- Coloured upper housing of a pool robot; it closes the suction chamber and frames the lid.
- Datum: x from the mid-plane, y from the rear axle, z from the floor.
- Body below: the seam runs from z 114 at the nose to 219 at the tail. Hollow posts rise at x ±111.5, y 95 and 165, to z 235, and a 3.5 x 13 screw stands 10 mm out of each. The body has side niches at y 183 to 228 and a hand opening in the nose.
- Lid: flush, 215 wide, reaching y 243, lifted out upward with the dirt canister under it, which holds up to 30 N.
- Nozzle: 88 mm foot round x 0, y 39. Two legs, 10 wide, at x ±36, hook under z 261.
- Pump tube: 58 mm, same centre, top at z 262, needs steadying.
- Handle hooks catch at x ±96, y 153, from z 239.
- Floats push up at z 229, 3 N a side.
- 6.5 kPa suction inside; sun, chlorine. 30,000 a year.

This is the part the owner sees, so it is injection moulded in ASA, which holds its colour in the sun. The wall is 2.8 mm, and the domed form helps it against the suction.

Lid and nozzle lie flush in seats one wall deep, with 0.4 mm of gap. The four screw bosses are cut back flush with the side of the lid's seat, which lies at x ±108. Left round, their upper ends would stand up to 0.35 mm into the seat and leave about 0.05 mm at y 95 and 0.2 mm at y 165, so the lid could jam. Under the lid a ledge about 5 mm wide carries the canister. Behind these seats the inside radii are kept small, because thick corners would show as sink marks.

A ring under the top surrounds the last 8 mm of the pump tube with 0.3 to 0.4 mm of play. It steadies the tube and separates the jet from the suction side. The slots for the nozzle's legs lean 4 degrees, so that core and cavity shut on each other without a slide.

Four hanging bosses take the screws from below, so none shows. Short ribs hold the floats down, and two catches take the handle's hooks. At the seam only 0.15 mm is left, since water drawn in there misses the inlet.

CAD program (CadQuery, mm):

```python
"""Shell."""

import math
import cadquery as cq

SIDES = (1, -1)
UP, DOWN = (0, 0, 1), (0, 0, -1)
DRAFT, SHUT_OFF = 0.6, 4  # on walls; where the mould's steel shuts on steel
WALL = 2.8  # shell, body and lid
COVE = WALL / 2  # inside radius where two walls meet; a hidden corner has one wall more outside
STEP_COVE = 1
GAP, SEAM = 0.4, 0.15  # round the lid; between shell and body, where the pump would draw water past the inlet
BOSS_D = 7.5
PILOT = 2.8
PUMP_Y = 39
SKIN_HALF, SEAM_Z = 125, 219
UPPER = tuple((*row, 2.4) for row in (
    (-22.3, 204, 0.2, 204), (-21.8, 219, 1.5, 219), (-19.5, 237, 6, 230), (-9.5, 254, 17.5, 240.5), (20, 266.5, 40.5, 250.5), (64, 273, 76.5, 255.5),
    (110, 274.7, 115.5, 255.5), (151, 271, 153, 251.5), (187.5, 263, 184.5, 245), (222.5, 250.5, 215, 233.5), (250, 230.5, 237, 214.5),
    (267.5, 198, 251, 186.5), (278, 155, 259.5, 149), (283, 115, 263, 114.5), (285, 85, 265, 85)))
LOWER = ((-22.3, 234, 0.9, 234, 2.4), (-21.8, 219, 1.5, 219, 2.4), (-20, 198, 3.2, 202.5, 2.8), (-9, 173.5, 15, 181, 4), (22, 148.5, 42, 157.5, 5), (70, 122.5, 86.5, 133, 5),
         (121.5, 113, 129, 121, 5), (182, 111, 186, 112.5, 5), (230, 111, 230, 111, 5), (280, 111, 280, 111, 5), (330, 111, 330, 111, 5))
SIDE_X, SIDE_Y, SIDE_Z, SIDE_LEAN, SIDE_R = 131, 165, 113, 2.5, 4500  # widest point of the sides; their lean, and their radius seen from above
ARCH = ((95, 183, 228, 23), (118, 185.5, 227, 21.5), (141, 188.5, 225.6, 19.3), (163, 193.5, 223.4, 16), (177, 199, 220.6, 12), (185, 204.8, 217.5, 7), (188, 209.5, 214.3, 3))  # z, y, y, depth
WELLS = [(s * 111.5, y) for s in SIDES for y in (95, 165)]
WELL_TOP = 235
FLOAT_Z = (141, 229)
FLOAT_Y = (WELLS[0][1] + WELLS[1][1]) / 2
GRIP_Y = 240
GRIP_WINDOW = ((50, 100), (42, 152, 8))
LID_HALF, LID_FRONT, LEDGE = 107.6, 243, 5
LID_Z = 250  # height at which the drafted outlines have their size
NOZZLE_R = 44
NOZZLE = ((39, 266.8, 10, 44, 44.5), (33, 274, 22, 35.5, 33), (25, 281.5, 40, 29.8, 24), (19.8, 287.1, 52, 26.3, 19.8))  # y, z, tilt, half width, half length
LEG_X = 36
LEG_T = 1.6
LEG_HALF = 5
LEG_CATCH = (261, 263.5)
CATCH = (94, 150, 156.5, 239, 243.4)  # x, y, y, z, z: the hook of the folded handle lies under it
GUIDE_D = 58
GUIDE_TOP = 262


def tan(degrees):
    return math.tan(math.radians(degrees))


def rect(x0, x1, y0, y1, r=0):
    return [(x0, y0, r), (x1, y0, r), (x1, y1, r), (x0, y1, r)]


def both_halves(right):
    """A symmetric outline from its right half."""
    return [*right, *((-p[0], *p[1:]) for p in reversed(right) if p[0])]


def inset(corners, by):
    """The counter-clockwise outline (u, v, radius) with each side moved inward."""
    points, out = [cq.Vector(*c[:2]) for c in corners], []
    for k, c in enumerate(corners):
        a, b = (points[k] - points[k - 1]).normalized(), (points[(k + 1) % len(points)] - points[k]).normalized()
        p = points[k] + cq.Vector(-a.y - b.y, a.x + b.x) * (by / (1 + a.dot(b)))
        r = c[2] if len(c) > 2 else 0
        out.append((p.x, p.y, max(r - math.copysign(1, a.cross(b).z) * by, 0.3) if r else 0))
    return out


def outline(corners, workplane):
    """A closed wire through corners (u, v) or (u, v, radius)."""
    points, turns = [cq.Vector(*c[:2]) for c in corners], []
    for k, c in enumerate(corners):
        p, r = points[k], c[2] if len(c) > 2 else 0
        a, b = (points[k - 1] - p).normalized(), (points[(k + 1) % len(points)] - p).normalized()
        half = math.acos(max(a.dot(b), -1)) / 2
        turns.append((p + a * (r / math.tan(half)), p + (a + b).normalized() * (r / math.sin(half) - r), p + b * (r / math.tan(half))) if r else (p,))
    path = workplane.moveTo(turns[0][0].x, turns[0][0].y)
    for turn, following in zip(turns, turns[1:] + turns[:1]):
        if len(turn) > 1:
            path = path.threePointArc(turn[1], turn[2])
        path = path.lineTo(following[0].x, following[0].y)
    return path.close()


def lofted(wires, ruled=True):
    return cq.Workplane(obj=cq.Solid.makeLoft(wires, ruled))


def prism(corners, start, end, draft, true_at=None):
    """The outline drawn upright from start to end, narrowing by draft; it has its size at start, or at true_at."""
    zero, way = start if true_at is None else true_at, math.copysign(1, end - start)
    return lofted([outline(inset(corners, (at - zero) * way * tan(draft)), cq.Workplane(origin=(0, 0, at))).val() for at in (start, end)])


def block(x0, x1, y0, y1, z0, z1):
    return cq.Workplane().box(x1 - x0, y1 - y0, z1 - z0, centered=False).translate((x0, y0, z0))


def peg(at, way, d, length, draft):
    """A round pin, boss or hole of diameter d at its start, narrowing by draft."""
    return cq.Workplane(obj=cq.Solid.makeCone(d / 2, d / 2 - length * tan(draft), length, cq.Vector(*at), cq.Vector(*way)))


def boss(x, y, top, foot, d=BOSS_D):
    """An upright screw boss, narrowest at its free end."""
    return peg((x, y, top), (0, 0, foot - top), d, abs(foot - top), -DRAFT)


def pair(*parts):
    """The solids and their mirror images on the left side."""
    solids = [s for part in parts for s in part.solids().vals()]
    return cq.Workplane().newObject([*solids, *(s.mirror("YZ") for s in solids)])


def creases(shape, where=None, hollow=False, least=30):
    """The shape's outside corners, or its inside ones: the edges at which its faces turn by more than least degrees, and whose middle lies where it says."""
    sides, found = {}, []
    for face in shape.faces().vals():
        for edge in face.Edges():
            sides.setdefault(hash(edge), (edge, []))[1].append(face)
    for edge, faces in sides.values():
        middle = edge.positionAt(0.5)
        if where is None or where(middle):
            a, b = (face.normalAt(middle).normalized() for face in (faces[0], faces[-1]))
            # just beyond one face and behind the other there is material only in an inside corner
            if math.degrees(a.getAngle(b)) > least and shape.val().isInside(middle + (a - b) * 0.05) == hollow:
                found.append(edge)
    return found


def rounded(shape, radius, where=None):
    """The shape with a radius on its outside corners."""
    return shape.newObject(creases(shape, where)).fillet(radius)


def coved(shape, radius, where=None):
    """The shape with a radius in its inside corners."""
    return shape.newObject(creases(shape, where, hollow=True)).fillet(radius)


def profile(rows, x, depth=0):
    """The skin's line in the plane at x, that deep under the surface."""
    out = abs(x) / SKIN_HALF
    line = [cq.Vector(x, y + (sy - y) * out ** crown, z + (sz - z) * out ** crown) for y, z, sy, sz, crown in rows]
    points = []
    for k, (y, z, sy, sz, crown) in enumerate(rows):
        before, after = line[k] - line[max(k - 1, 0)], line[min(k + 1, len(rows) - 1)] - line[k]
        way = (before * after.Length ** 2 + after * before.Length ** 2 if 0 < k < len(rows) - 1 else before + after).normalized()
        inward = cq.Vector(0, way.z, -way.y) * (1 if rows is UPPER else -1)
        slope = crown * out ** (crown - 1) / SKIN_HALF * inward.dot(cq.Vector(0, sy - y, sz - z))
        points.append(line[k] + inward * (depth * math.hypot(1, slope)))
    steps = [0.0]
    for a, b in zip(rows, rows[1:]):
        steps.append(steps[-1] + math.hypot(b[0] + b[2] - a[0] - a[2], b[1] + b[3] - a[1] - a[3]))
    return cq.Edge.makeSpline(points, parameters=steps)


def closed(edge, z):
    a, b = edge.startPoint(), edge.endPoint()
    corners = [b, cq.Vector(b.x, b.y, z), cq.Vector(a.x, a.y, z), a]
    return cq.Wire.assembleEdges([edge, *(cq.Edge.makeLine(p, q) for p, q in zip(corners, corners[1:]))])


def skin(depth=0):
    """All that lies under the upper skin, by that depth."""
    return lofted([closed(profile(UPPER, x, depth), 60) for x in range(-140, 141, 28)], False)


def side_x(y, z):
    return SIDE_X - (z - SIDE_Z) * tan(SIDE_LEAN) - (y - SIDE_Y) ** 2 / (2 * SIDE_R)


def flanks(depth=0):
    """The room between the two leaning, slightly bowed sides."""
    wires = []
    for z in (30, 340):
        right = [(side_x(y, z) - depth, y) for y in (-80, SIDE_Y, 350)]
        left = [(-x, y) for x, y in reversed(right)]
        wires.append(
            cq.Workplane(origin=(0, 0, z))
            .moveTo(*right[0]).threePointArc(*right[1:])
            .lineTo(*left[0]).threePointArc(*left[1:])
            .close().val()
        )
    return lofted(wires)


def oval(a, b, plane, points=12):
    """An ellipse with its seam at +y."""
    corners = [(a * math.sin(t), b * math.cos(t)) for t in (math.tau * n / points for n in range(points))]
    edge = cq.Edge.makeSpline([plane.toWorldCoords(c) for c in corners], periodic=True, parameters=[float(n) for n in range(points + 1)])
    return cq.Wire.assembleEdges([edge])


def under_seam():
    """All that lies under the shell's lower edge."""
    over = lofted([closed(profile(LOWER, x, WALL + SEAM), 330) for x in (116, 123, 130, 137)], False)
    middle = cq.Solid.extrudeLinear(closed(profile(LOWER, 116, WALL + SEAM), 330), [], cq.Vector(-232, 0, 0))
    return block(-136, 136, -90, 325, 20, SEAM_Z).cut(pair(over)).cut(cq.Workplane(obj=middle))


def arch(out=0):
    """The niche in the right side, grown by out."""
    wires = []
    for k, (z, y0, y1, depth) in enumerate(ARCH):
        rise = out * (k / (len(ARCH) - 1)) ** 4
        spread = out - 0.6 * rise
        middle = (y0 + y1) / 2
        plane = cq.Plane(origin=(side_x(middle, z), middle, z + rise), xDir=(0, -1, 0), normal=(0, 0, 1))
        wires.append(oval((y1 - y0) / 2 + spread, depth + spread, plane))
    return lofted(wires, False)


def lid_plan(out=0, front=LID_FRONT):
    corners = both_halves([(70, PUMP_Y - 1, 250), (LID_HALF, PUMP_Y + 2.5, 2), (LID_HALF, front, 2)])
    return prism(inset(corners, -out), 320, 170, DRAFT, true_at=LID_Z)


def nozzle_plan(out=0):
    return peg((0, PUMP_Y, 320), DOWN, 2 * (NOZZLE_R + out + (320 - NOZZLE[0][1]) * tan(DRAFT)), 150, DRAFT)


def grip_window():
    start = GRIP_Y + 12
    return outline(both_halves(GRIP_WINDOW), cq.Workplane("XZ", origin=(0, start, 0))).extrude(start - 340)


def leg_slot(outer, low):
    """The way for the nozzle's right leg, as far out as outer and as far down as low. Cavity and core shut on its three leaning sides."""
    sides = rect(LEG_X - LEG_T - 1.3, LEG_X + 10, PUMP_Y - LEG_HALF - 0.5, PUMP_Y + LEG_HALF + 0.5)
    return prism(sides, low, 280, -SHUT_OFF, true_at=LEG_CATCH[0]).intersect(block(0, outer, 0, 80, 240, 290))


half_deep, wall_deep, seat_deep = skin(WALL / 2), skin(WALL), skin(1.5 * WALL)

shell = (
    skin().intersect(flanks())
    .edges().filter(lambda e: e.Length() > 300 and abs(e.Center().x) > 115)
    .fillet(4)
)
band = coved(lid_plan(2.7, LID_FRONT - 1.5).union(nozzle_plan(2.7).translate((0, 1, 0))), 3).cut(skin(2 * WALL))  # under the seats; narrower on the steep ends, where it would sink
room = rounded(wall_deep.intersect(flanks(WALL)), COVE, lambda p: abs(p.x) > 115 and 210 < p.z < 300)
shell = shell.cut(rounded(room.cut(band), STEP_COVE, lambda p: abs(p.x) < 115 and p.z > 200))
shell = shell.cut(lid_plan(GAP).union(nozzle_plan(GAP)).cut(skin(WALL + 0.04)))  # seats of lid and nozzle

foot = (0, PUMP_Y, GUIDE_TOP - 8)
shell = shell.union(peg(foot, UP, GUIDE_D + 4, 25, -DRAFT).intersect(seat_deep))  # steadies the flow guide, and parts the jet from the suction
shell = (
    shell.cut(lid_plan(-LEDGE).cut(nozzle_plan(6)))
    .cut(peg(foot, UP, GUIDE_D + 0.75, 30, DRAFT))
    .cut(peg(foot, UP, GUIDE_D + 2, 0.8, 45))
)

ledge = rect(LEG_X - 1, LEG_X + 3, PUMP_Y - LEG_HALF - 2, PUMP_Y + LEG_HALF + 2)  # for the barbs of the nozzle's legs
shell = shell.union(pair(prism(ledge, LEG_CATCH[0], 275, -DRAFT).intersect(seat_deep)))
shell = shell.cut(pair(leg_slot(LEG_X + 0.1, LEG_CATCH[0] - 1), leg_slot(LEG_X + 1.2, LEG_CATCH[1])))

shell = shell.cut(under_seam().add(block(-140, 140, 200, 325, 20, LOWER[-1][3] + WALL + 0.1)))  # the lowest edge is level
shell = shell.cut(pair(arch(WALL + SEAM)).add(grip_window()))


def at_foot(p):
    return abs(p.x) > SIDE_X - 2 * WALL and ARCH[0][1] - 2 * WALL < p.y < ARCH[0][2] + 2 * WALL and p.z < 120


for edge in creases(shell, at_foot):  # bevelled, these corners clear the coves of the body's niches
    middle, way = edge.positionAt(0.5), edge.tangentAt(0.5)
    outward = cq.Vector(0, 1 if middle.y < ARCH[-1][1] else -1, -1)
    plane = cq.Plane(origin=middle, xDir=outward.cross(way), normal=way)
    shell = shell.cut(cq.Workplane(plane).center(0, 0.65).rect(4, 2.7).extrude(WALL, both=True))

x, y0, y1, z0, z1 = CATCH
inner = LID_HALF - LEDGE + 0.3
lid_room = lid_plan(GAP + 1).cut(seat_deep)  # reaches into the wall round the lid's seat, where the bosses end, so that they leave the gap free
hanging = [boss(bx, by, WELL_TOP, 280, BOSS_D - 0.5).cut(lid_room) for bx, by in WELLS[:2]]
hanging.append(prism(rect(inner, inner + WALL, y0 - 6, y1 + 6), z0, 280, -DRAFT).intersect(seat_deep))
for y in (110, FLOAT_Y):  # keep the floats down
    hanging.append(prism(rect(WELLS[0][0] + 2, SIDE_X, y - 0.6, y + 0.6), FLOAT_Z[1] + 0.1, 280, -DRAFT).intersect(flanks(WALL / 2)))
shell = shell.union(pair(*(h.intersect(half_deep) for h in hanging), prism(rect(x, inner + 1, y0, y1), z0, z1, DRAFT)))

pilot_deep = skin(WALL + 0.3)
for bx, by in WELLS:
    shell = shell.cut(peg((bx, by, WELL_TOP), UP, PILOT + 0.1, 40, DRAFT).intersect(pilot_deep))

result = shell
```
